A picking robot's wheeled base needs a level lid that carries its cabinet and arm, about 30 kg with a tilting moment of up to 120 N m; weight this low helps the robot stand. From the base's centre (x across, y rearward, mm), it rests on posts with M6 threads at (±201, ±142) and carries M8-threaded cabinet posts at (±135, −165) and (±135, 223). M4 screws hold the scanner below at (±25, −238 and −208), the front panel at (±165, −218), side covers lying flat beyond x = ±196 at (±203, −110, 0 and 90), and the rear panel on the rear edge at x = ±60. On top, M4 screws hold the computer (±105; −130, 20), pump (−165, −45; 77, 123), contactors (73, 127; 75, 145) and battery (−13, 57; 70, 130). Bushed cable holes are 60, 44 and 16 wide at x = 0, y = 190, −162 and −218. Skirts stand at x = ±211, end walls at y = ±269. 100 a year.

Weight is welcome here, so I choose steel: at 8 mm the plate weighs about 13 kg, where aluminium would give a third of that. The thickness also suits the threads. An M4 from above gets two diameters, and an M4 in the rear edge still has 2 mm of steel on each side.

The rear cabinet posts stand 104 mm from the nearest base posts. The tilting moment puts 120 / 0.27 / 2 = 222 N on each post of a pair, and the weight about 75 N more. That bends the plate by 300 N × 104 mm = 31 N m, about 29 MPa over a 100 mm strip.

Everything but the two blind holes in the rear edge is flat, so it is laser-cut; those two are drilled, and the holes are tapped and countersunk in a jig. The four M6 screws into the base posts are countersunk, because the side covers' feet lie over the front two. The outline follows the walls, with 2 mm left at the curved ends on the centreline and 0.5 mm at each straight side. A plate 422 mm wide, just like the room between the skirts, would push them outward with about 0.1 mm of powder on each edge. At 421 mm, 0.4 mm a side is left over the powder for the cutting tolerance. The cut edges are broken and the plate is powder coated.

The model, in build123d:

```python
"""Upper plate."""

from math import radians, tan
from build123d import *

SHEET = 2
THICK_SHEET = 3
PRINT_WALL = 3
PITCH = {2: 0.4, 2.5: 0.45, 3: 0.5, 4: 0.7, 5: 0.8, 6: 1, 8: 1.25, 10: 1.5}
TAP_DRILL = {2: 1.6, 2.5: 2.05, 3: 2.5, 4: 3.3, 5: 4.2, 6: 5, 8: 6.8, 10: 8.5}
CLEARANCE = {2: 2.4, 2.5: 2.9, 3: 3.4, 4: 4.5, 5: 5.5, 6: 6.6, 8: 9}
SUNK_HEAD = 2.24  # ISO 10642: head over thread diameter
SKIRT_X = 213
SKIRT_KNEE = 170
SKIRT_END = 240
NOSE_Y = 272
CHASSIS, PLATE = 10, 8
CHASSIS_Z, UPPER_Z = 72, 260  # undersides
CHASSIS_TOP, UPPER_TOP = CHASSIS_Z + CHASSIS, UPPER_Z + PLATE
PLATE_X = SKIRT_X - SHEET  # the skirts' inner faces, which the base posts reach
SIDE_GAP = 0.5  # from each straight side to its skirt, for powder and cutting tolerance
BASE_POST = 20
BASE_POST_Y = 142
SCANNER_Y = -228
REAR_SCREW_Y = 268
BACK_Y = 240
POST_X = 135
POST_Y = (-165, BACK_Y - SHEET - 15)
SHELF_Z = 440
EAR = 10
UNITS = {  # size, centre, and the height of the plate that it stands on
    "Wheel driver": ((130, 64, 32), (0, -212), CHASSIS_TOP),
    "Vision computer": ((200, 160, 75), (0, -55), UPPER_TOP),
    "Vacuum pump": ((110, 56, 70), (-105, 100), UPPER_TOP),
    "Contactor": ((44, 40, 56), (100, 75), UPPER_TOP),
    "Standby battery": ((60, 70, 55), (22, 100), UPPER_TOP),
    "Motion controller": ((120, 100, 40), (-70, -70), SHELF_Z + THICK_SHEET),
    "Network switch": ((90, 60, 26), (80, -90), SHELF_Z + THICK_SHEET),
    "Converter": ((74, 48, 30), (80, 0), SHELF_Z + THICK_SHEET),
    "Vacuum valve": ((50, 30, 40), (-90, 60), SHELF_Z + THICK_SHEET),
}
CONTACTOR_PITCH, DUCT_AT, DUCT_D, FRONT_DUCT, FRONT_DUCT_D = 70, (0, 190), 60, (0, -162), 44
SCANNER_DUCT = (0, SCANNER_Y + 10)
SCANNER_DUCT_D = 16


def spots(points, z=0, out=1):
    return [Pos(x, y, z) * Rot(0 if out > 0 else 180, 0, 0) for x, y in points]


def corners(length, width, centre=(0, 0)):
    return [(centre[0] + i * length / 2, centre[1] + j * width / 2) for i in (-1, 1) for j in (-1, 1)]


def on(place, places):
    return [place * p for p in places]


def unit_holes(name, centre):
    length, width, _ = UNITS[name][0]
    across = (-(width - EAR) / 2, (width - EAR) / 2) if width > 50 else (0,)
    return [(centre[0] + side * (length + EAR) / 2, centre[1] + y) for side in (-1, 1) for y in across]


def unit_centres(name):
    x, y = UNITS[name][1]
    return [(x, y), (x, y + CONTACTOR_PITCH)] if name == "Contactor" else [(x, y)]


def unit_holes_at(z):
    return [hole for name, unit in UNITS.items() if unit[2] == z for centre in unit_centres(name) for hole in unit_holes(name, centre)]


BASE_POSTS = corners(2 * PLATE_X - BASE_POST, 2 * BASE_POST_Y)
HIGH_LUGS, HIGH_LUG_Y = (-165, 165), 218
REAR_PADS = [(x, z) for z in (CHASSIS_Z + CHASSIS / 2, UPPER_Z + PLATE / 2) for x in (-60, 60)]
REAR_SCREWS = [Pos(x, -REAR_SCREW_Y, z) * Rot(90, 0, 0) for x, z in REAR_PADS]  # with the rear fascia facing forward
SCANNER_SCREWS = corners(50, 30, (0, SCANNER_Y + 5))
CABINET_POSTS = [(side * POST_X, y) for side in (-1, 1) for y in POST_Y]
SIDE_SCREW_X, SIDE_SCREW_Y = 203, (-110, 0, 90)


def half_section(points):
    """A half section in (radius, z); a third number chamfers that corner."""
    outline = []
    for before, point, after in zip([points[-1], *points], points, [*points[1:], points[0]]):
        here = Vector(point[:2])
        outline += [here + (Vector(other[:2]) - here).normalized() * point[2] for other in (before, after)] if len(point) > 2 else [here]
    with BuildSketch(Plane.XZ) as section:
        Polygon(*outline, align=None)
    return section.sketch


def turned(*points):
    revolve(half_section(points), Axis.Z)


def bored(places, *points):
    """Takes a round shape, given from one end of its axis to the other, out of the piece at each place."""
    with BuildPart() as tool:
        turned((0, points[0][1]), *points, *([(0, points[-1][1])] if points[-1][0] else []))
    with Locations(*places):
        add(tool.part, mode=Mode.SUBTRACT)


def drill_point(d, depth):
    return (d / 2, -depth), (0, -depth - d / 2 / tan(radians(59)))


def holes(places, d, depth, above=0):
    bored(places, (d / 2, above), (d / 2, -depth))


def tapped(places, m, depth):
    """Blind threads, drilled two pitches deeper."""
    bored(places, (m / 2, 0), (m / 2, -depth), (TAP_DRILL[m] / 2, -depth), *drill_point(TAP_DRILL[m], depth + 2 * PITCH[m]))


def countersunk(places, m, depth, above=0.5):
    head, shank = SUNK_HEAD * m / 2, CLEARANCE[m] / 2
    bored(places, (head + above, above), (shank, shank - head), (shank, -depth))


def plate_outline():
    with BuildSketch() as outline:
        with BuildLine():
            knee, corner = (PLATE_X - SIDE_GAP, SKIRT_KNEE - 6), (180, SKIRT_END + 4)
            for way in (-1, 1):
                Polyline(*[(way * x, side * y) for side, (x, y) in ((-1, corner), (-1, knee), (1, knee), (1, corner))])
                ThreePointArc((-corner[0], way * corner[1]), (0, way * (NOSE_Y - PRINT_WALL - 2)), (corner[0], way * corner[1]))
        make_face()
    return outline.sketch


with BuildPart() as plate:
    extrude(plate_outline(), PLATE)
    for centre, d in ((DUCT_AT, DUCT_D), (FRONT_DUCT, FRONT_DUCT_D), (SCANNER_DUCT, SCANNER_DUCT_D)):  # cable ways
        holes(spots([centre], PLATE), d, PLATE)
    countersunk(spots(BASE_POSTS, PLATE), 6, PLATE)
    holes(spots(CABINET_POSTS, PLATE), CLEARANCE[8], PLATE)
    holes(spots(SCANNER_SCREWS + [(x, -HIGH_LUG_Y) for x in HIGH_LUGS], PLATE), CLEARANCE[4], PLATE)
    holes(spots(unit_holes_at(UPPER_TOP) + [(side * SIDE_SCREW_X, y) for side in (-1, 1) for y in SIDE_SCREW_Y], PLATE), 4, PLATE)
    tapped(on(Pos(0, 0, -UPPER_Z) * Rot(0, 0, 180), REAR_SCREWS[2:]), 4, 14)

result = plate.part
```
